- Locks a drone's folding arm straight; turned by a gloved hand, no tools.
- Datum: the hinge pin; distances run outward along the arm's axis.
- With the arm straight, a fixed and a moving half shell form one round screw. It has a 45° cone from 33.8 to 36 mm, largest diameter 56 mm, then a 56 × 4 trapezoidal thread from 43 to 80 mm.
- The fixed shell ends at 59 mm. Unscrewed, the sleeve must clear it and stay on the arm.
- Beyond 80 mm runs a 45 mm tube. Dowels stand 3 mm out of it from 120 mm on, as the end stop.
- Full thrust bends the joint with 150 N m.
- Vibration must not loosen it.
- Spray and grit.
- 8,000 a year.

A cone in the sleeve's mouth closes both half shells as the thread draws it home, so the joint has no play. The sleeve is 60.5 mm long. Six and a half turns move it 26 mm: its mouth then clears the fixed shell by 0.5 mm, and its neck meets the dowels.

A380 is die-cast with sixteen grip ribs, about 3 mm high, for gloves. The thread, cone and inner groove are turned in one chucking, so they share an axis. Behind the thread is a relief for the tool, and the last turn ends in a 45° chamfer rather than a feather edge.

With about 62 mm outside and 56.4 mm at the thread's root, the section modulus is 7,400 mm³, so even alone the sleeve sees only 20 MPa. The groove in the neck holds an O-ring that drags on the tube and keeps the sleeve from backing off.

The part in build123d (millimetres):

```python
"""Lock sleeve. Its thread draws the cone in its mouth on to both half shells, and so squeezes them together. The O-ring drags on the tube with 1.5 N m, so it can't shake loose."""

from math import radians, tan
from build123d import *

DRAFT = 1
TUBE_D = 45
HINGE_D = 56
LOCK_PITCH = 4
LOCK_DEPTH, LOCK_ROOT, LOCK_FLANK, LOCK_PLAY, LOCK_RELIEF = 2, 1.6, 15, 0.2, 7  # trapezoidal thread
LOCK_SLACK = LOCK_ROOT - LOCK_PITCH / 2 + (LOCK_DEPTH + LOCK_PLAY) * tan(radians(LOCK_FLANK))  # on each flank, until the sleeve is tight
SHOULDER_X = 80
THREAD_START, SLEEVE_END, SLEEVE_D, SLEEVE_RIBS = 43, 94, 62, 16
LOCK_CONE = 2.5  # long and deep: the seat that the sleeve is tightened on
SLEEVE_START = THREAD_START - LOCK_RELIEF - LOCK_CONE
LOCK_RING_X = 84.5
LOCK_RING_GROOVE = (48.3, 2.7)


def lean(depth, angle=DRAFT):
    return abs(depth) * tan(radians(angle))


def four(x, y):
    return [(x, y), (-x, y), (-x, -y), (x, -y)]


def rectangle(w, h, x=0, y=0):
    return [(x + u, y + v) for u, v in four(w / 2, h / 2)]


def prism(outline, start, end, draft=0, r=0, on=Plane.XY, inset=0, end_r=0):
    """The outline, its corners rounded by r, from start to end along the plane's normal; it narrows by the draft, and end_r rounds its end."""
    clockwise = sum((b[0] - a[0]) * (b[1] + a[1]) for a, b in zip(outline, [*outline[1:], outline[0]])) > 0
    with BuildPart() as part:
        with BuildSketch() as sketch:
            Polygon(*(outline[::-1] if clockwise else outline), align=None)
            if inset:
                offset(amount=-inset, kind=Kind.INTERSECTION)
            if r:
                fillet(sketch.vertices(), r)
        extrude(amount=abs(end - start), taper=draft)
        if end_r:
            fillet(part.faces().sort_by(Axis.Z)[-1].edges(), end_r)
        if end < start:
            mirror(about=Plane.XY, mode=Mode.REPLACE)
    return part.part.transform_shape(on.offset(start).reverse_transform)


def turning(profile, on=Plane.XY):
    """The profile of (radius, height), revolved about the plane's normal."""
    with BuildPart() as part:
        with BuildSketch(Plane.XZ):
            Polygon(*profile, align=None)
        revolve(axis=Axis.Z)
    return part.part.transform_shape(on.reverse_transform)


def cone(d, start, end, draft=0, at=(0, 0), on=Plane.XY):
    r = d / 2 - lean(end - start, draft)
    return turning([(0, start), (d / 2, start), (r, end), (0, end)], Plane(on.from_local_coords(at), on.x_dir, on.z_dir))


def bore(d, start, end, draft=0, at=((0, 0),), on=Plane.XY):
    add([cone(d, start, end, draft, spot, on) for spot in at], mode=Mode.SUBTRACT)


SLEEVE_L, SLEEVE_THREAD = SLEEVE_END - SLEEVE_START, SHOULDER_X + 0.5 - SLEEVE_START
LOCK_MINOR = HINGE_D - 2 * LOCK_DEPTH
RELIEF_R = LOCK_MINOR / 2 - LOCK_PLAY
LOCK_RUNOUT = LOCK_DEPTH + 0.2  # the sleeve's thread ends in a chamfer of 45 degrees
SLEEVE_GROOVE = THREAD_START - SLEEVE_START + LOCK_SLACK - 3 * LOCK_PITCH


def lock_grooves(root, crest, first, turns):
    """The right-handed thread's groove about z, turn by turn; it starts on +x at the height first."""
    past = crest + (0.5 if crest > root else -0.5)
    wide = LOCK_ROOT / 2 + lean(past - root, LOCK_FLANK)
    with BuildPart() as turn:
        with BuildLine() as path:
            Helix(LOCK_PITCH, LOCK_PITCH, root)
        section = Face(Wire.make_polygon([(root, 0, -LOCK_ROOT / 2), (past, 0, -wide), (past, 0, wide), (root, 0, LOCK_ROOT / 2)]))
        sweep(section, path.wire(), is_frenet=True)
    return [turn.part.moved(Pos(0, 0, first + k * LOCK_PITCH)) for k in range(turns)]


def sleeve_casting():
    """z runs outward along the arm from the sleeve's mouth."""
    r, neck, core = SLEEVE_D / 2, TUBE_D / 2 + 0.4, LOCK_MINOR / 2 - 0.1
    with BuildPart() as part:
        with BuildSketch(Plane.XZ):
            Polygon((core, 0), (r + 0.5, 0), (r, SLEEVE_THREAD + 0.5), (neck + 4, SLEEVE_THREAD + 6), (neck + 2.2, SLEEVE_L), (neck, SLEEVE_L),
                    (neck + 0.2, SLEEVE_THREAD - 0.3), (core - 0.6, SLEEVE_THREAD - 0.3), align=None)
        revolve(axis=Axis.Z)
        with PolarLocations(0, SLEEVE_RIBS):
            add(prism(rectangle(5, 4.8, r + 0.8), 0, SLEEVE_THREAD - 2, 0.6))
    return part.part


root, crest, mouth, end = HINGE_D / 2 + LOCK_PLAY, LOCK_MINOR / 2 + LOCK_PLAY, RELIEF_R + LOCK_CONE, SLEEVE_THREAD - LOCK_RELIEF
with BuildPart() as part:
    add(sleeve_casting())
    add(turning([(0, 0), (mouth, 0), (crest, mouth - crest), (crest, end - LOCK_RUNOUT), (root + 0.2, end), (root + 0.2, SLEEVE_THREAD), (0, SLEEVE_THREAD)]), mode=Mode.SUBTRACT)
    for groove in lock_grooves(root, crest, SLEEVE_GROOVE, int(end) // LOCK_PITCH + 2):
        add(groove, mode=Mode.SUBTRACT)
    bore(LOCK_RING_GROOVE[0], *(LOCK_RING_X - SLEEVE_START + side * LOCK_RING_GROOVE[1] / 2 for side in (-1, 1)))

result = part.part
```
